On the roof of an inspection robot a small camera head turns 180 degrees in drips and grit, and this piece is its turntable, ten a year. With heights from the roof, it runs in a bronze bush of 19 mm bore, 6 mm long, whose 23 mm flange tops out at 1.5 mm; a servo's round horn, 21 mm across, is fixed beneath by four M2 screws on a 14 mm circle and has a 3.2 mm centre hole, 3 mm deep. The head's foot, 2 mm thick, sits on top at 6 mm, from 10 mm ahead of the axis to 12 mm behind it, with two M2 screws 7 mm behind the axis and 3 mm either side, and a knock of 10 N can come 61.5 mm above that face.

The turntable has to slide on bronze without grease that would hold grit, so I turn it from acetal rod.

Its 18.9 mm journal has 0.1 mm of play in the bush and is 6.1 mm long, 0.1 mm more than the bush, so the horn can be screwed tight without clamping it. Horn and boss then shut the head in, and the servo carries no tilting load. The 23 mm boss rests on the flange. Above it a 32 mm rim, 3 mm thick, overhangs the flange and sheds drips. A 3.1 mm pilot centres the horn.

A knock backwards tips the foot about its rear edge, 5 mm from the screws: 10 x 61.5 / 5 = 123 N, or 62 N each. Over 4 mm of M2 thread that is about 2.5 MPa. Holes from above and below overlap in depth by 1.8 mm, but stand 3 mm apart, which leaves at least 1.2 mm between them.

CAD program (build123d, mm):

```python
"""Neck disc. Its boss rests on the bush's flange, its journal runs in the bore, and its pilot centres the horn.

The top face is z = 0, 6 mm above the roof, and +x points behind the axis. ROOF and DISC_TOP are heights above the ground.
"""

import math
from build123d import *

HIGH = (Align.CENTER, Align.CENTER, Align.MAX)
M2 = 2
M2_CORE = 1.6
LEAD_IN = 0.3
ROOF = 95
HORN_CIRCLE = 14
HORN_HOLES = 4
DISC_D, DISC_T, DISC_TOP, DISC_BOSS = 32, 3, 101, 23
PAN_BORE = 19
PAN_FLANGE_T = 1.5
PAN_BUSH_LENGTH = 6
PAN_PLAY = 0.1
DISC_BOSS_LENGTH = DISC_TOP - ROOF - PAN_FLANGE_T
DISC_LENGTH = DISC_BOSS_LENGTH + PAN_BUSH_LENGTH + PAN_PLAY
DISC_PILOT, DISC_PILOT_LENGTH, DISC_THREAD, DISC_DRILLED = 3.1, 1.5, 5, 6.2
FOOT_SCREWS = [(7, -3), (7, 3)]


def polar(radius, degrees):
    return radius * math.cos(math.radians(degrees)), radius * math.sin(math.radians(degrees))


HORN_SCREWS = [polar(HORN_CIRCLE / 2, k * 360 / HORN_HOLES) for k in range(HORN_HOLES)]

with BuildPart() as disc:
    Cylinder(DISC_D / 2, DISC_T, align=HIGH)
    Cylinder(DISC_BOSS / 2, DISC_BOSS_LENGTH, align=HIGH)
    for diameter, length in ((PAN_BORE - PAN_PLAY, DISC_LENGTH), (DISC_PILOT, DISC_LENGTH + DISC_PILOT_LENGTH)):
        Cylinder(diameter / 2, length, align=HIGH)
        chamfer(disc.edges().group_by(Axis.Z)[0], LEAD_IN)
    with Locations(*FOOT_SCREWS, *(Pos(x, y, -DISC_LENGTH) * Rot(180, 0, 0) for x, y in HORN_SCREWS)):
        Cylinder(M2 / 2, DISC_THREAD, align=HIGH, mode=Mode.SUBTRACT)
        Cylinder(M2_CORE / 2, DISC_DRILLED, align=HIGH, mode=Mode.SUBTRACT)

result = disc.part
```
